The tablet head of an indoor robot nods about a horizontal axis, driven on one side only. This part carries the other side, lets it turn freely and ends its travel. From the axis: a fixed 6 mm journal, 5 mm long, begins 1.5 mm outside the neck's plastic wall and carries a 6 × 13 × 5 mm ball bearing. The wall has two arc-shaped grooves at 12 mm radius, 4.5 mm wide and 4 mm deep, centred 60° above and below the line to the rear. In them, two 4 × 10 mm steel pins may travel 30° each way. No finger should get into the grooves. The head's back is 47.5 mm ahead, with M3 screws 4 and 36 mm above the axis, 3.5 mm outside the wall. A 50 N knock 123 mm above the axis drives the head against its stops. One per robot: 150 a year.

The knock brings 50 N × 123 mm = 6.2 N m to the stops. At 12 mm radius and shared by two pins, that is about 256 N each, or 18 MPa on the wall's plastic. The pins need firm seats, so the arm is milled from 6061-T6 and they are pressed into 3.99 mm bores right through it.

At 6 mm thick, the arm runs 0.5 mm off the wall. The pins then reach 3.5 mm into the grooves and don't touch the bottom.

The bearing is pressed in from outside, 5 mm deep, against a 1 mm land with an 11 mm opening; a small chamfer leads it in.

The hub's radius is 17 mm. The grooves end at 14.25 mm, so the hub covers them at every angle. Toward the head, the plate widens to a 48 mm high front edge with two M3 threads, 9 mm deep, 1.5 mm of metal remaining beside each. Black paint finishes it.

The part in FreeCAD (millimetres):

```python
"""Idler arm. A seat for a 686 bearing, from the outside, and two for the stop pins."""

import math
import FreeCAD as App
import Part
from FreeCAD import Vector

RIGHT = Vector(1, 0, 0)
UP = Vector(0, 0, 1)


def ring(d, angles):
    """Points on a pitch circle."""
    return [(d / 2 * math.cos(math.radians(a)), d / 2 * math.sin(math.radians(a))) for a in angles]


def level(points, z):
    return [Vector(x, y, z) for x, y in points]


PITCH = {2: 0.4, 2.5: 0.45, 3: 0.5, 4: 0.7, 5: 0.8, 6: 1, 10: 1.5}
TILT_Y = 211
TILT_Z = 972
ARM_T = 6
ARM_Z0 = 968
ARM_Z1 = 1016
ARM_SCREWS = (976, 1008)
IDLER_R = 17
TILT_PIN = (4, 10)
TILT_PIN_R = 12
TILT_PIN_ANGLES = (-60, 60)
TILT_BEARING = (6, 8.2, 8.7, 13, 5)
TILT_SEAT = TILT_BEARING[3] - 0.01
HEAD_Y1 = 163.5


def holes(shape, spots, way, d, depth):
    return shape.cut([Part.makeCylinder(d / 2, depth, p, way) for p in spots])


def tapped(shape, spots, way, d, depth):
    """Blind threads, drilled three pitches deeper."""
    shape = holes(shape, spots, way, d, depth)
    return holes(shape, spots, way, d - PITCH[d], depth + 3 * PITCH[d])


LEAD_IN = 0.5
IDLER_LAND = 11
ARM_REACH = TILT_Y - HEAD_Y1
ARM_THREAD = 9
ARM_THREADS = [Vector(-ARM_REACH, z - TILT_Z, ARM_T / 2) for z in ARM_SCREWS]
TILT_PINS, TILT_PIN_SEAT = ring(2 * TILT_PIN_R, TILT_PIN_ANGLES), TILT_PIN[0] - 0.01


def arm(hub_r):
    """An arm of the yoke about the tilt axis: x to the rear, y up."""
    low, top = ARM_Z0 - TILT_Z, ARM_Z1 - TILT_Z
    start, middle, end = level(ring(2 * hub_r, (-100, -25, 50)), 0)
    hub = Part.Arc(start, middle, end).toShape()
    sides = Part.makePolygon([
        end,
        Vector(8 - ARM_REACH, top, 0),
        Vector(-ARM_REACH, top, 0),
        Vector(-ARM_REACH, low, 0),
        start,
    ])
    body = Part.Face(Part.Wire([hub] + sides.Edges)).extrude(UP * ARM_T)
    corners = [e for e in body.Edges if e.BoundBox.ZLength > ARM_T / 2 and e.CenterOfMass.x < -hub_r]
    return body.makeFillet(2, corners)


p = arm(IDLER_R)
p = holes(p, level(TILT_PINS, 0), UP, TILT_PIN_SEAT, ARM_T)
p = holes(p, [Vector(0, 0, 0)], UP, IDLER_LAND, ARM_T)
p = holes(p, [Vector(0, 0, 0)], UP, TILT_SEAT, TILT_BEARING[4])
p = p.cut(Part.makeCone(TILT_SEAT / 2 + LEAD_IN, TILT_SEAT / 2, LEAD_IN))
p = tapped(p, ARM_THREADS, RIGHT, 3, ARM_THREAD)

result = p
Part.show(result)
```
